Each of our hydraulic valves needs a small plate that shows its pressure data, fixed to the left flank of the pilot head after the valve has been tested and painted.

The flank is flat from 15.4 mm in front of the midpoint between the front and rear head screws to 17 mm behind it, and from the lower joint face up to 36 mm. Two grooved rivets hold the plate, 12 mm in front of this midpoint and 12 mm behind it, both 17.5 mm above the joint. They are 2 mm thick and 4 mm long under a 3.5 mm head, with ridges 2.15 mm across, and are driven into holes 4.5 mm deep.

The plate carries no load, but it has to stay readable in oil mist and damp at up to 70 °C. We need 3,000 a year.

With no load to carry, the plate only has to lie flat, resist rust and leave room for text. Aluminium 5052-H32 does this without paint. It is laser cut from 0.8 mm sheet, since 3,000 a year of so plain an outline does not call for a stamping die.

At 30 x 24 mm it stays on the flat of the flank, with 0.4 mm to spare at the front, where the casting begins to curve away. Between the rivet heads, 24 - 3.5 = 20.5 mm of the length is free for text over the full height. A blank plate would not show the pressure data, so three lines are laser engraved there, 0.1 mm deep, before the plate is fitted, as print could wash off in the oil mist. They read "A MAX 350 bar", "B MAX 3.5 bar" and "SET 35-350 bar", the last being the range in which the valve can be set to unload. The capitals are about 1.8 mm high, and the longest line stays under 20 mm. The limit for B is that of the valve as sold, with its pilot oil drained to B. With the drain moved to Y, B may hold 30 bar, so the plate then errs on the safe side.

The two holes are 2.5 mm, so the rivets' 2.15 mm ridges pass freely and bite only in the iron, while the 3.5 mm heads still overlap the plate by 0.5 mm all round. Each hole sits 3 mm from the plate's end, which leaves 1.75 mm of metal outside it. The corners are rounded to 1 mm, so they do not catch a hand.

CAD program (build123d, mm):

```python
"""Data plate.

The origin is the middle of the plate's back, which sits 17.5 mm above the joint (the last value of DATA_PLATE).
x runs forward along the flank, y up and z outward.
"""

from build123d import *

DATA_PLATE = (30, 24, 17.5)
PLATE_T, PLATE_R = 0.8, 1
RIVET_INSET = 3
RIVET_CLEAR_D = 2.5
LINES = ("A MAX 350 bar", "B MAX 3.5 bar", "SET 35-350 bar")
TEXT_SIZE, LINE_PITCH, TEXT_DEPTH = 2.5, 5, 0.1  # laser engraved between the rivet heads


def rivet_spots(plate):
    return [(way * (plate[0] / 2 - RIVET_INSET), 0) for way in (-1, 1)]


plate = DATA_PLATE

with BuildPart() as sheet:
    with BuildSketch():
        RectangleRounded(*plate[:2], PLATE_R)
        with Locations(rivet_spots(plate)):
            Circle(RIVET_CLEAR_D / 2, mode=Mode.SUBTRACT)
    extrude(amount=PLATE_T)
    with BuildSketch(Plane.XY.offset(PLATE_T)):
        for n, line in enumerate(LINES):
            with Locations((0, (1 - n) * LINE_PITCH)):
                Text(line, TEXT_SIZE)
    extrude(amount=-TEXT_DEPTH, mode=Mode.SUBTRACT)

result = sheet.part
```
